On the operator's side of a reactor lid, a screen is to stand between people and the pipes on the lid. Its seat exists already. Distances outward are from the lid's axis, measured square to the screen's width; heights are from the top of the lid's carrier plate.

- Seat: two upright stainless cheeks, 113 mm over their outsides; their front edges lean outward, from 325 mm out at height 14 to 338 mm out at height 57
- Carrier plate: notched for the screen, 121 mm wide, from 315 mm outward
- The screen must cover both cheeks and reach at least 130 mm high
- It stays within 350 mm of the axis, measured in the same way, and a clamp hook moves below it, so nothing may hang lower than −6 mm
- A push of 100 N at the top edge must not bend it for good
- Clean room: smooth, no paint
- 40 a year

Sheet is the natural choice for 40 screens a year, and 304 stainless needs no paint. The part is one blank, 3 mm thick and 116 mm wide, with a single bend.

The lower leg follows the cheeks' slope, about 17° outward, and overlaps them by 1.5 mm on each side, which gives the weld a corner to lie in. The bend comes just above the cheeks. From there the upper leg leans back inward and ends 148 mm above the carrier, so the outermost point stays near 342 mm. The lower edge hangs about 4 mm below the carrier's top, clear of the hook.

A push of 100 N at the top acts on a lever of about 94 mm. The stress is 9,400 / (116 × 3² / 6) = 54 MPa, well under yield. A 6 mm hole near one edge locates the sheet in the welding fixture.

The model, in FreeCAD:

```python
"""Front hood. x runs outward from the lid's axis, y across from the screen's middle; the carrier's top lies at z = 282."""

import FreeCAD as App
import Part
from FreeCAD import Vector

TOOLING_D = 6
HOOD_TOOLING = (-49, 325)
HOOD_T = 3
HOOD_W = 116
FRONT_HOOD_LINE = [(321, 278), (340, 341), (319, 430)]


def folded(points, t, width):
    """A sheet whose middle follows the points in x and z, bent to an inside radius of one thickness."""
    points = [Vector(x, 0, z) for x, z in points]
    normals = [Vector(start.z - end.z, 0, end.x - start.x).normalize() for start, end in zip(points, points[1:])]

    def skin(side):
        return [
            point + (before + after) * (side * t / 2 / (1 + before.dot(after)))
            for point, before, after in zip(points, normals[:1] + normals, normals + normals[-1:])
        ]

    inside, outside = skin(1), skin(-1)
    corners = inside + outside[::-1]
    section = Part.Face(Part.makePolygon(corners + corners[:1]))
    sheet = section.translated(Vector(0, -width / 2, 0)).extrude(Vector(0, width, 0))
    for corner, radius in ((inside[1], t), (outside[1], 2 * t)):
        bend = [e for e in sheet.Edges if (e.CenterOfMass - corner).Length < 0.01]
        sheet = sheet.makeFillet(radius, bend)
    return sheet


(r0, z0), (r1, z1), (t, z) = *FRONT_HOOD_LINE[:2], HOOD_TOOLING
hood = folded(FRONT_HOOD_LINE, HOOD_T, HOOD_W)

way = Vector(z1 - z0, 0, r0 - r1).normalize()
middle = Vector(r0 + (r1 - r0) * (z - z0) / (z1 - z0), t, z)
hood = hood.cut(Part.makeCylinder(TOOLING_D / 2, 2 * HOOD_T, middle - way * HOOD_T, way))

result = hood
Part.show(result)
```
